- Guards the cooling fan at the back of a pump motor and turns its air forward over the motor's fins. Fingers must not reach the fan through the intake.
- Datum: the motor frame's rear face, on the shaft axis; distances run rearward.
- Fan: 108 mm diameter, from 26 to 52 mm.
- Shaft end: at 44 mm, with a screwdriver slot that a fitter must reach with the cowl in place.
- End shield: four lugs at top, bottom, left and right, 9 mm wide and 17.5 mm long. Their ends are 66 mm from the axis and slope inward by 1°. Left and right ones are tapped M4 at 13 mm.
- Motor fins: tips on four arcs of 137 mm radius, 65 mm from the axis at mid-side.
- The pump's length limit is at 114 mm.
- Plant rooms get hosed. 20,000 a year.

A deep, open-fronted cap does both jobs. It is moulded in polypropylene with 2 mm walls, which cannot rust and takes a knock.

The mouth follows the fin tips, with its inner wall 1 mm outside them, so the air leaves along the fins. The sides narrow by 1°, which lets the part off the mould core and matches the lugs. Two 4.5 mm holes in the sides take the screws; they are drilled afterwards, so the mould needs no slides.

The intake has 89 square holes of 7 mm, too narrow for a 12 mm test finger. Together they open about 41 cm². The bars between them are only 2 mm wide to save air passage, and 5 mm deep for stiffness. The grille stays 14 mm behind the fan.

One hole lies exactly on the axis, so a screwdriver reaches the shaft's slot.

The open front cannot be closed without stopping the air. Its gaps round the end shield still have to be tried with a test finger.

CAD program (CadQuery, mm):

```python
"""Fan cowl. z runs rearward from its mouth, which lies 1 mm behind the motor frame's rear face.

COWL_X and COWL_SCREW_X are measured from the pump's inlet face, 326 mm ahead of the frame's rear face.
"""

import math

import cadquery as cq

COWL_X, COWL_L, COWL_HALF, COWL_BULGE, COWL_CORNER, COWL_SCREW_X = 327, 70, 68, 140, 26, 339
MESH_R, MESH_PITCH, MESH_HOLE, MESH_DEPTH = 47, 9, 7, 5  # air intake, too narrow for a finger
WALL = 2


def cowl_body(wall):
    half, bulge, corner = COWL_HALF - wall, COWL_BULGE - wall, COWL_CORNER - wall
    offset = COWL_BULGE - COWL_HALF  # from the axis to the centre of each bulged side
    reach = bulge - corner
    c = (math.sqrt(2 * reach**2 - offset**2) - offset) / 2  # centre of the corner rounding
    x = bulge * (c + offset) / reach - offset  # where side and corner meet
    y = bulge * c / reach
    m = c + corner / math.sqrt(2)
    return (
        cq.Workplane("XY")
        .moveTo(x, -y)
        .threePointArc((half, 0), (x, y))
        .threePointArc((m, m), (y, x))
        .threePointArc((0, half), (-y, x))
        .threePointArc((-m, m), (-x, y))
        .threePointArc((-half, 0), (-x, -y))
        .threePointArc((-m, -m), (-y, -x))
        .threePointArc((0, -half), (y, -x))
        .threePointArc((m, -m), (x, -y))
        .close()
        .extrude(COWL_L - wall, taper=1)
        .faces(">Z")
        .edges()
        .fillet(9 - wall)
    )


def cowl_moulding():
    cells = [
        (MESH_PITCH * i, MESH_PITCH * j)
        for i in range(-5, 6)
        for j in range(-5, 6)
        if math.hypot(MESH_PITCH * i, MESH_PITCH * j) < MESH_R
    ]
    mesh_plane = cq.Workplane("XY", origin=(0, 0, COWL_L - MESH_DEPTH))
    pad_size = 2 * MESH_PITCH - MESH_HOLE
    pad = cq.Sketch().push(cells).rect(pad_size, pad_size).reset().clean()
    mesh = mesh_plane.placeSketch(pad).extrude(MESH_DEPTH)
    holes = (
        cq.Workplane("XY", origin=(0, 0, COWL_L - MESH_DEPTH))
        .pushPoints(cells)
        .rect(MESH_HOLE, MESH_HOLE)
        .extrude(MESH_DEPTH, taper=1)
    )
    return cowl_body(0).cut(cowl_body(WALL)).union(mesh).cut(holes)


screw_hole = (
    cq.Workplane("YZ", origin=(0, 0, COWL_SCREW_X - COWL_X))
    .circle(4.5 / 2)
    .extrude(2 * COWL_HALF, both=True)
)

result = cowl_moulding().cut(screw_hole)
```
